A motor's terminal room is closed by this cover, which also carries the brake. Datum: shaft axis and the housing's end face, z rearward.

- Housing: 84 mm fluted square at this end, flute walls 27.5 mm from the axis, with a 76 mm register 3 mm deep. Tapped M4 holes at (37.5, 22) and quarter turns, for button heads 7.6 mm across and 2.2 high.
- Inside it, a tube round the shaft, 32 mm across at its end, stops at z = -1.5. A rib at 225° runs out from the tube to radius 19.7 and ends there too.
- Brake plate: 83 mm across, seated at z = 5, with a 25.96 mm spigot 3 mm long. Its four M4 screws, at radius 21.5 and 45, 135, 250 and 315°, reach in to z = -3.5.
- Brake torque: 12.3 N m.
- The cover must go on in one position only.
- 6,000 a year.

The cover passes 12.3 N m from brake to housing and centres one on the other. At radius 21.5 mm that is 143 N a screw, little for aluminium. It is die-cast in A380, and its two spigot fits and faces are turned.

A 75.95 mm spigot enters the housing, and a 26 mm bore takes the brake plate's spigot. Bore, spigot and inner face are turned in one chucking, so the brake stays in line with the shaft.

The floor is only 3 mm thick. Bosses of 9 mm therefore stand inward to z = -3.5 and give the brake plate's M4 screws 8.5 mm of thread. They clear the tube round the shaft by 1 mm. They also key the cover: turned by a quarter or a half, it brings a boss onto the housing's rib.

The brake plate overlaps the cover's own screws, so their heads lie in corner notches 2.6 mm deep, 0.4 mm below the seat. The outline is 84 mm square, flush with the housing's end.

CAD program (FreeCAD, mm):

```python
"""Rear cover."""

import math
import FreeCAD as App
import Part
from FreeCAD import Vector

COVER_L = 5
FRAME = 85
FLUTE = 28  # from the axis to the walls of the four corner flutes
FLUTE_R = 4
LOBE_R = 3.5
TIE = (37.5, 22)  # one of the cover's own screws; the others follow at quarter turns
STOCK = 0.5  # on faces that are machined
CORE_DRAFT = 2
CORE_FILLET, ROOT_FILLET = 1.2, 0.8
LEAD_IN = 0.5
FLANGE_DRAFT = 1
REGISTER_D, REGISTER_L = 76, 2.5
COVER_INSET = 0.5
COVER_SPIGOT_D = REGISTER_D - 0.05
COVER_NOTCH_W, COVER_NOTCH_DEPTH = 9, 2.6
COVER_FLOOR, COVER_BORE, COVER_HUB_D = 3, 26, 33
ADAPTER_SCREW_R, ADAPTER_SCREW_ANGLES = 21.5, (45, 135, 250, 315)  # for the brake plate; uneven, so it fits one way only
COVER_BOSS_D, COVER_BOSS_H = 9, 3.5
CLEARANCE = {2.5: 2.9, 4: 4.5}
UP = Vector(0, 0, 1)


def polar(radius, angle):
    return radius * math.cos(math.radians(angle)), radius * math.sin(math.radians(angle))


def turned(point, angle):
    """A point, with its corner radius if it has one, turned about the origin."""
    c, s = polar(1, angle)
    return (c * point[0] - s * point[1], s * point[0] + c * point[1], *point[2:])


def quarters(*points):
    return [turned(p, a) for a in (0, 90, 180, 270) for p in points]


def outline(corners):
    """A closed wire through corners (x, y) or (x, y, radius)."""
    points = [Vector(c[0], c[1], 0) for c in corners]
    bends = []
    for i, corner in enumerate(corners):
        point = points[i]
        if len(corner) < 3:
            bends.append((point, None, point))
            continue
        radius = corner[2]
        back = (points[i - 1] - point).normalize()
        ahead = (points[(i + 1) % len(points)] - point).normalize()
        half = back.getAngle(ahead) / 2
        setback = radius / math.tan(half)
        middle = point + (back + ahead).normalize() * (radius / math.sin(half) - radius)
        bends.append((point + back * setback, middle, point + ahead * setback))
    edges = []
    for i, (start, middle, end) in enumerate(bends):
        edges.append(Part.LineSegment(bends[i - 1][2], start).toShape())
        if middle is not None:
            edges.append(Part.Arc(start, middle, end).toShape())
    return Part.Wire(edges)


def revolved(corners):
    """Half a section (radius, z), revolved about z."""
    face = Part.Face(outline(corners)).rotated(Vector(0, 0, 0), Vector(1, 0, 0), 90)
    return face.revolve(Vector(0, 0, 0), UP, 360)


def drafted(profile, inset, start, end, draft):
    """A solid from profile(inset) at height start, narrowing by the draft up to height end."""
    narrowed = inset + abs(end - start) * math.tan(math.radians(draft))
    return Part.makeLoft([profile(inset).translated(UP * start), profile(narrowed).translated(UP * end)], True, True)


def body_outline(inset):
    """The fluted square, moved inward by inset."""
    half, wall, lobe = FRAME / 2 - inset, FLUTE - inset, LOBE_R - inset
    return outline(quarters((half, wall, lobe), (wall, wall, FLUTE_R + inset), (wall, half, lobe)))


def hub_outline(inset):
    """The hub with its spokes, moved inward by inset."""
    hub, spoke, corner = COVER_HUB_D / 2 - inset, (COVER_BOSS_D + 1) / 2 - inset, CORE_FILLET + inset
    # centre of the fillet between the hub and the side of a spoke
    y = spoke + corner
    x = math.sqrt((hub + corner) ** 2 - y ** 2)
    phi = math.degrees(math.atan2(y, x))
    dx, dy = polar(corner, 225 + phi / 2)
    side = [polar(hub, phi), (x + dx, y + dy), (x, spoke), (ADAPTER_SCREW_R, spoke)]
    spoke_points = [(px, -py) for px, py in side] + [(ADAPTER_SCREW_R + spoke, 0)] + side[::-1]
    edges = []
    following = ADAPTER_SCREW_ANGLES[1:] + (ADAPTER_SCREW_ANGLES[0] + 360,)
    for angle, next_angle in zip(ADAPTER_SCREW_ANGLES, following):
        p = [Vector(*turned(q, angle)) for q in spoke_points]
        middle = Vector(*polar(hub, (angle + next_angle) / 2))
        end = Vector(*polar(hub, next_angle - phi))
        edges += [
            Part.Arc(p[0], p[1], p[2]).toShape(),
            Part.LineSegment(p[2], p[3]).toShape(),
            Part.Arc(p[3], p[4], p[5]).toShape(),
            Part.LineSegment(p[5], p[6]).toShape(),
            Part.Arc(p[6], p[7], p[8]).toShape(),
            Part.Arc(p[8], middle, end).toShape(),
        ]
    return Part.Wire(edges)


def rear_cover_casting():
    front, rear, spigot_top = -STOCK, COVER_L + STOCK, -REGISTER_L
    floor, spigot = COVER_L - COVER_FLOOR, REGISTER_D / 2
    casting = drafted(body_outline, COVER_INSET, front, rear, FLANGE_DRAFT)
    casting = casting.fuse(revolved([(0, front), (spigot + 0.6, front), (spigot + 0.5, spigot_top), (0, spigot_top)]))
    inner = spigot - 2.5
    casting = casting.cut(revolved([(inner, spigot_top), (inner - 0.3, floor, 1), (0, floor), (0, spigot_top)]))
    # the hub, with a spoke under each boss
    casting = casting.fuse(drafted(hub_outline, 0, floor, front, CORE_DRAFT)).removeSplitter()
    roots = [
        e for e in casting.Edges
        if all(abs(v.Z - floor) < 1e-5 and math.hypot(v.X, v.Y) < ADAPTER_SCREW_R + COVER_BOSS_D for v in e.Vertexes)
    ]
    casting = casting.makeFillet(ROOT_FILLET, roots)
    height = front + COVER_BOSS_H
    tip = COVER_BOSS_D / 2 - height * math.tan(math.radians(CORE_DRAFT))
    bosses = [
        Part.makeCone(COVER_BOSS_D / 2, tip, height, Vector(*polar(ADAPTER_SCREW_R, a), front), Vector(0, 0, -1))
        for a in ADAPTER_SCREW_ANGLES
    ]
    return casting.fuse(bosses).removeSplitter()


spigot, bore = COVER_SPIGOT_D / 2, COVER_BORE / 2
cover = rear_cover_casting()
cover = cover.cut(revolved([(FRAME, 0), (spigot, 0), (spigot, LEAD_IN - REGISTER_L), (spigot - LEAD_IN, -REGISTER_L), (spigot - LEAD_IN, -COVER_L), (FRAME, -COVER_L)]))
cover = cover.cut(revolved([(0, -COVER_L), (bore, -COVER_L), (bore, COVER_L - LEAD_IN), (bore + LEAD_IN, COVER_L), (FRAME, COVER_L), (FRAME, FRAME), (0, FRAME)]))
for a in ADAPTER_SCREW_ANGLES:
    cover = cover.cut(Part.makeCylinder(4 / 2, 2 * COVER_L, Vector(*polar(ADAPTER_SCREW_R, a), -COVER_L)))
for x, y in quarters(TIE):
    cover = cover.cut(Part.makeCylinder(CLEARANCE[4] / 2, COVER_L, Vector(x, y, 0)))
# the screw heads show through the corners of their lobes
notch = Part.makeCylinder(COVER_NOTCH_W / 2, COVER_NOTCH_DEPTH)
notch = notch.fuse(Part.makeBox(COVER_NOTCH_W, COVER_NOTCH_W, COVER_NOTCH_DEPTH, Vector(0, -COVER_NOTCH_W / 2, 0))).removeSplitter()
notch = notch.rotated(Vector(0, 0, 0), UP, 45).translated(Vector(*TIE, COVER_L - COVER_NOTCH_DEPTH))
for a in (0, 90, 180, 270):
    cover = cover.cut(notch.rotated(Vector(0, 0, 0), UP, a))

result = cover.removeSplitter()
Part.show(result)
```
